The last right angle before a robot's tool flange is a 1:1 bevel pair, and this is its driving member. The mate has 16 teeth, module 2.5, 20° pressure angle, and the two axes cross at the origin. Outward from there, two bearings of 20 × 42 × 12 mm lie at 26 to 38 and 40 to 52 mm, in a carrier that begins at 22.5 mm; this part enters them from the origin's side. A driving gear's hub lies at 52.5 to 73 mm: a 20 mm pilot bore up to 56 mm, then an involute spline, 20 teeth of module 0.8, 15 mm inside. A washer and screw at the outer end must draw hub and bearings together, through a 2 mm spacer between the bearings' inner rings and a 0.5 mm shim between the outer bearing and the hub. The cavity round the teeth is 44.5 mm across and starts at 11 mm. It carries 36 Nm at peak, in oil, with hardly any play. 1,500 a year.

I make gear and shaft in one piece, so that no joint lies between the teeth and their bearings. The head has 16 teeth about 9 mm long and is 43.2 mm across, which fits the cavity; 36 Nm at a mean radius of 16.7 mm gives about 2.2 kN. A 26 mm shoulder behind it seats the first bearing, and a ground 20 mm journal carries both and reaches into the hub's pilot.

The spline sits at the outer end, 65 to 72.5 mm. The 13.8 mm neck before it lies just below the spline's 14 mm root, so the hob runs out freely. With the M6 thread inside, the neck sees about 72 MPa in torsion. The shaft ends 0.5 mm short of the hub, so that the washer pulls on the hub.

16MnCr5 is turned, the spline hobbed and the bevel teeth milled gap by gap. The head alone is case hardened, which leaves the neck tough.

The model, in FreeCAD:

```python
"""Idler bevel."""

import math
import FreeCAD as App
import Part
from FreeCAD import Vector

TIGHT = 0.012
Z_AXIS = Vector(0, 0, 1)


def polar(radius, degrees, z=0):
    return Vector(radius * math.cos(math.radians(degrees)), radius * math.sin(math.radians(degrees)), z)


def line(a, b):
    return Part.LineSegment(a, b).toShape()


def arc(a, b, c):
    return Part.Arc(a, b, c).toShape()


def round_body(profile):
    """Corners (r, z), revolved about the Z axis."""
    points = [Vector(r, 0, z) for r, z in profile]
    return Part.Face(Part.makePolygon(points + points[:1])).revolve(Vector(0, 0, 0), Z_AXIS, 360)


SHIM_T = 0.5
WRIST_BEARING = (20, 42, 15)
WRIST_JOURNAL = WRIST_BEARING[0] + TIGHT
IDLER_BEARING = (20, 42, 12)
IDLER_BEARINGS_AT = (26, 40)
SPLINE_MODULE, SPLINE_TEETH = 0.8, 20
SPLINE_TIP_D = SPLINE_MODULE * (SPLINE_TEETH + 2)
SPLINE_NECK = 13.8
SPLINE_Z0, SPLINE_Z1 = 65, 73 - 0.5
BEVEL_MODULE, BEVEL_TEETH, BEVEL_PLAY, BEVEL_DISH = 2.5, 16, 0.003, 15.2
BEVEL_HEAD, BEVEL_HOLLOW = [(14.4, 12.3), (21.6, 18.4), (17.5, 22.5), (13, 22.5)], [(13.9, 12.3), (11, BEVEL_DISH)]
EDGE = 0.5  # chamfer at the spline's end

IDLER_BEVEL = [
    *BEVEL_HEAD,
    (13, IDLER_BEARINGS_AT[0]),
    (WRIST_JOURNAL / 2, IDLER_BEARINGS_AT[0]),
    (WRIST_JOURNAL / 2, 54.2),
    (18.6 / 2, 55),
    (SPLINE_NECK / 2, 55),
    (SPLINE_NECK / 2, SPLINE_Z0),
    (SPLINE_TIP_D / 2, SPLINE_Z0),
    (SPLINE_TIP_D / 2, SPLINE_Z1 - EDGE),
    (SPLINE_TIP_D / 2 - EDGE, SPLINE_Z1),
    (0, SPLINE_Z1),
    (0, BEVEL_DISH),
    *BEVEL_HOLLOW[::-1],
]


def end_thread():
    """M6, 15 deep, with its tap drill three pitches deeper."""
    d, pitch, depth = 6, 1, 15
    drill, drilled = (d - pitch) / 2, depth + 3 * pitch
    tip = drill * math.tan(math.radians(20))
    hole = round_body([(0, 0), (d / 2, 0), (d / 2, -depth), (drill, -depth), (drill, -drilled), (0, -drilled - tip)])
    return hole.translated(Vector(0, 0, SPLINE_Z1))


def involute(angle):
    return math.tan(angle) - angle


def spline_gaps():
    """All that lies outside an involute spur gear of 20 degrees. A tooth stands on +x."""
    pressure = math.radians(20)
    base = SPLINE_MODULE * SPLINE_TEETH / 2 * math.cos(pressure)
    tip = SPLINE_TIP_D / 2 + 0.05
    root = SPLINE_TIP_D / 2 - 2.25 * SPLINE_MODULE

    def half(r):
        """Half the degrees that a tooth spans at a radius."""
        at_base = math.pi / 2 / SPLINE_TEETH + involute(pressure)
        return math.degrees(at_base - involute(math.acos(min(base / r, 1))))

    middle = base + 0.45 * (tip - base)
    step = 360 / SPLINE_TEETH
    edges = []
    for k in range(SPLINE_TEETH):
        mid = k * step

        def at(r, side, angle_r):
            return polar(r, mid + side * half(angle_r), SPLINE_Z0)

        edges += [
            line(at(root, -1, base), at(base, -1, base)),
            arc(at(base, -1, base), at(middle, -1, middle), at(tip, -1, tip)),
            line(at(tip, -1, tip), at(tip, 1, tip)),
            arc(at(tip, 1, tip), at(middle, 1, middle), at(base, 1, base)),
            line(at(base, 1, base), at(root, 1, base)),
            line(at(root, 1, base), polar(root, mid + step - half(base), SPLINE_Z0)),
        ]
    length = SPLINE_Z1 - SPLINE_Z0
    gear = Part.Face(Part.Wire(edges)).extrude(Vector(0, 0, length))
    return Part.makeCylinder(tip + 1, length, Vector(0, 0, SPLINE_Z0)).cut(gear)


def bevel_ray(height):
    """From the cone's apex along the flank of the gap on +x, to z = 1. height: in modules over the pitch cone, on the involute of the back cone."""
    cone, pressure = BEVEL_MODULE * BEVEL_TEETH / math.sqrt(2), math.radians(20)
    base, radius = cone * math.cos(pressure), cone + height * BEVEL_MODULE
    angle = (math.pi * BEVEL_MODULE / 4 + BEVEL_PLAY) / cone - involute(pressure) + involute(math.acos(min(base / radius, 1)))
    rise = radius * math.cos(angle) - cone
    return (cone + rise) / (cone - rise), math.sqrt(2) * radius * math.sin(angle) / (cone - rise)


BEVEL_ROOT, BEVEL_FLANK = -1.12, ((-0.68, -0.45, -0.1), (-0.1, 0.45, 1.1))


def bevel_gaps():
    sections = []
    for z in (BEVEL_HEAD[0][1] - 0.3, BEVEL_HEAD[2][1] - 0.1):

        def at(height, side):
            x, y = bevel_ray(height)
            return Vector(x * z, side * y * z, z)

        low, high = BEVEL_FLANK
        top = high[2]
        sections.append(Part.Wire([
            line(at(BEVEL_ROOT, -1), at(BEVEL_ROOT, 1)),
            line(at(BEVEL_ROOT, 1), at(low[0], 1)),
            arc(*[at(height, 1) for height in low]),
            arc(*[at(height, 1) for height in high]),
            line(at(top, 1), at(top, -1)),
            arc(*[at(height, -1) for height in high[::-1]]),
            arc(*[at(height, -1) for height in low[::-1]]),
            line(at(low[0], -1), at(BEVEL_ROOT, -1)),
        ]))
    gap = Part.makeLoft(sections, True, True)
    return [gap.rotated(Vector(0, 0, 0), Z_AXIS, 360 * (k + 0.5) / BEVEL_TEETH) for k in range(BEVEL_TEETH)]


# The seam of the turned faces lies at 10 degrees, in a gap of both the spline and the bevel
piece = round_body(IDLER_BEVEL).rotated(Vector(0, 0, 0), Z_AXIS, 10)
piece = piece.cut(end_thread())
piece = piece.cut(spline_gaps())
piece = piece.cut(bevel_gaps())

result = piece
Part.show(result)
```
